This housing lifts a motor's power receptacle above the frame and covers its leads. Take the receptacle's axis on the frame's flat deck as datum, x toward the motor's front. The receptacle has a 57.15 mm square flange and a 47.6 mm barrel whose solder cups reach 15 mm below the flange. Its four M4 screws, 44.45 mm apart in a square, run right through into the deck, which is 67 mm wide. Round each screw a zinc-plated steel washer, 9 mm across and 0.8 mm thick, lies on the deck's bare metal and sets the squeeze of the gasket there. Three 4.2 mm leads enter through a window from x = −21 to −1, 42 mm wide, its corners rounded to 8 mm radius. A fourth is screwed to the deck at x = 12, y = −11.5, and its slack loop reaches x = 36, about 6 mm high. It stands on the outside of the motor, under water jets and knocks, and must be earthed through its fixing. 4,000 a year.

A thin-walled box with posts, needed 4,000 times a year, suits pressure die casting in A380. Walls are 3 mm, or 2.6 mm square to the sloped front, and the top is 5 mm thick to carry the receptacle.

At 31 mm high, with a 0.8 mm gasket at each end, it leaves 17.6 mm under the solder cups for the leads to bend. The top is 58 mm square, just over the flange. The foot is 73 × 64 mm and reaches x = 43, because the earth lead's loop lies low in front. So the front slopes down to an upright toe 7 mm high.

A post round each screw carries the clamping force through its washer to the deck, and the same path earths the box. The screw holes are cored from both ends and drilled to 4.5 mm. Both ends are faced flat, for gaskets and for bare contact to earth.

The model, in FreeCAD:

```python
"""Power box."""

import math
import FreeCAD as App
import Part
from FreeCAD import Vector

CORE_DRAFT = 2  # degrees: the draft of the posts
STOCK = 0.5
CAST_R = 0.8
CLEAR = {3: 3.4, 4: 4.5, 5: 5.5, 6: 6.6, 8: 9}
POWER_BOX_H = 31
POWER_BOX_WALL = 3
POWER_TOE = 7
POWER_FOOT, POWER_FOOT_W, POWER_TOP, POWER_TOP_W = (-30, 43), 64, 58, 58
POWER_HOLES = 44.45
POWER_REAR_D = 47.6
POWER_POST_D = 8.6
BOX_TOP_T = 5
BOX_R = 2.5


def corners_of(length, width):
    return [(x * length / 2, y * width / 2) for x, y in ((1, 1), (-1, 1), (-1, -1), (1, -1))]


def lean(height, angle):
    return height * math.tan(math.radians(angle))


def rounded_rectangle(centre, length, width, radius):
    arcs = [
        Part.makeCircle(radius, centre + Vector(x, y, 0), Vector(0, 0, 1), 90 * i, 90 * (i + 1))
        for i, (x, y) in enumerate(corners_of(length - 2 * radius, width - 2 * radius))
    ]
    edges = []
    for i, arc in enumerate(arcs):
        following = arcs[(i + 1) % 4]
        edges += [arc, Part.makeLine(arc.Vertexes[-1].Point, following.Vertexes[0].Point)]
    return Part.Wire(edges)


POWER_POINTS = corners_of(POWER_HOLES, POWER_HOLES)


def power_section(z, wall=0, radius=BOX_R):
    """The power box's outline at one height, set in by wall."""
    share, above_toe = (z + STOCK) / (POWER_BOX_H + 2 * STOCK), max(z - POWER_TOE, 0) / (POWER_BOX_H + STOCK - POWER_TOE)
    toe = POWER_FOOT[1] - lean(min(z, POWER_TOE) + STOCK, 3)
    rear, front = POWER_FOOT[0] - (POWER_TOP / 2 + POWER_FOOT[0]) * share, toe + (POWER_TOP / 2 - toe) * above_toe
    width = POWER_FOOT_W + (POWER_TOP_W - POWER_FOOT_W) * share
    return rounded_rectangle(Vector((rear + front) / 2, 0, z), front - rear - 2 * wall, width - 2 * wall, radius)


def power_box_casting():
    """z = 0 is its foot, under the receptacle's middle and 0.8 above the deck."""
    ceiling = POWER_BOX_H - BOX_TOP_T
    box = Part.makeLoft([power_section(z) for z in (0, POWER_TOE, POWER_BOX_H)], True, True)
    room = Part.makeLoft([power_section(z, POWER_BOX_WALL, 1.5) for z in (-STOCK, POWER_TOE, ceiling)], True, True)
    room = room.makeFillet(CAST_R, [e for e in room.Edges if e.CenterOfMass.z > ceiling - 0.01])
    # a post round each screw: in the corners at the rear, on the side walls in front
    posts = []
    height = ceiling + 2 * STOCK
    for x, y in POWER_POINTS:
        reach = 0 if x > 0 else POWER_POST_D
        sections = []
        for rise in (0, height):
            grow = lean(rise, CORE_DRAFT)
            sections.append(rounded_rectangle(
                Vector(x - reach, y + math.copysign(POWER_POST_D, y), rise - STOCK),
                POWER_POST_D + 2 * reach + 2 * grow,
                3 * POWER_POST_D + 2 * grow,
                POWER_POST_D / 2 - 0.3 + grow,
            ))
        posts.append(Part.makeLoft(sections, True, True))
    for post in posts:
        room = room.cut(post)
    rear_hole = Part.makeCone(POWER_REAR_D / 2 + 0.8, POWER_REAR_D / 2 + 0.3, BOX_TOP_T + STOCK, Vector(0, 0, ceiling))
    return box.cut(room).cut(rear_hole)


part = power_box_casting()
for x, y in POWER_POINTS:
    part = part.cut(Part.makeCylinder(CLEAR[4] / 2, POWER_BOX_H + 2 * STOCK, Vector(x, y, -STOCK)))

result = part.removeSplitter()
Part.show(result)
```
